A piezo stack is glued between the two seats of a titanium frame that squeezes it. One of these parts goes at each end of the stack, to centre it and pass on the force.

- Stack: 5 x 5 mm, 20 mm long. Only the last 1 mm at each end is insulated.
- Seats: flat and parallel, 29 mm apart, each at the bottom of a recess 6.45 mm wide and 0.8 mm deep with 0.3 mm corner radii.
- Frame and stack are both 5 mm high and are glued while lying on a flat plate.
- Force: up to 400 N along the stack.
- Stack lengths vary slightly, yet no gap may remain.
- When warm, the seats part by 0.25 µm/K and the ceramic does not follow. Make up part of this.
- Vacuum, bake at 80 °C.
- 600 a year, two per frame.

Two caps share the 9 mm that the stack leaves between the seats, so each is 4.5 mm long once fitted. They are milled from aluminium 7075-T6. Its expansion is the reason: 9 mm x 23 µm/m·K gives back 0.21 µm/K when the seats part. The stress is low, 400 N / 25 mm² = 16 MPa.

Two lips, 0.4 mm high, locate the stack sideways in a slot 5.05 mm wide. They stay on its insulated end. The slot is open at top and bottom and the cap is 5 mm high, so stack, caps and frame can all lie flat while the glue sets.

The cap is 6.4 mm wide, which leaves 0.05 mm of play in the recess. Its back edges have 0.5 mm chamfers to clear the recess's corners. The flat back is lapped to suit each stack, until stack and caps are 0.015 mm longer than the gap. This takes stock: at 4.5 mm, two caps and a 20 mm stack come out 0.015 mm too short, and a shorter stack leaves a gap. So the cap is milled 4.6 mm long from back to slot floor, and a 20 mm stack takes 0.09 mm off each. Lapping off up to 0.2 mm leaves at least 0.3 mm of chamfer, and suits stacks from 19.82 to 20.21 mm.

The part in CadQuery (millimetres):

```python
"""End cap, standing on its back: Z runs along the stack, Y is the height when glued."""

import cadquery as cq

ROOT_R = 0.3
STACK_W = 5
STACK_L = 20
SEAT_Y = 14.5
CAP_W, CAP_LIP, CAP_PLAY = 6.4, 0.4, 0.05  # the cap's height is STACK_W, like the stack's and the frame's, so all are bonded lying flat
CAP_STOCK, LAP_MAX = 0.1, 0.2  # on the back: stock beyond the nominal fit, and the most that lapping takes off
CAP_L = SEAT_Y - STACK_L / 2 + CAP_STOCK  # as milled; lapped until stack and caps are 0.015 longer than their gap
UP = (True, True, False)

cap = (
    cq.Workplane("XY")
    .box(CAP_W, STACK_W, CAP_L + CAP_LIP, centered=UP)
    .faces("<Z")
    .edges("|Y")
    .chamfer(ROOT_R + LAP_MAX)  # ROOT_R is left after lapping
    .cut(
        cq.Workplane("XY", origin=(0, 0, CAP_L))
        .box(STACK_W + CAP_PLAY, STACK_W, CAP_LIP, centered=UP)
    )
)

result = cap
```
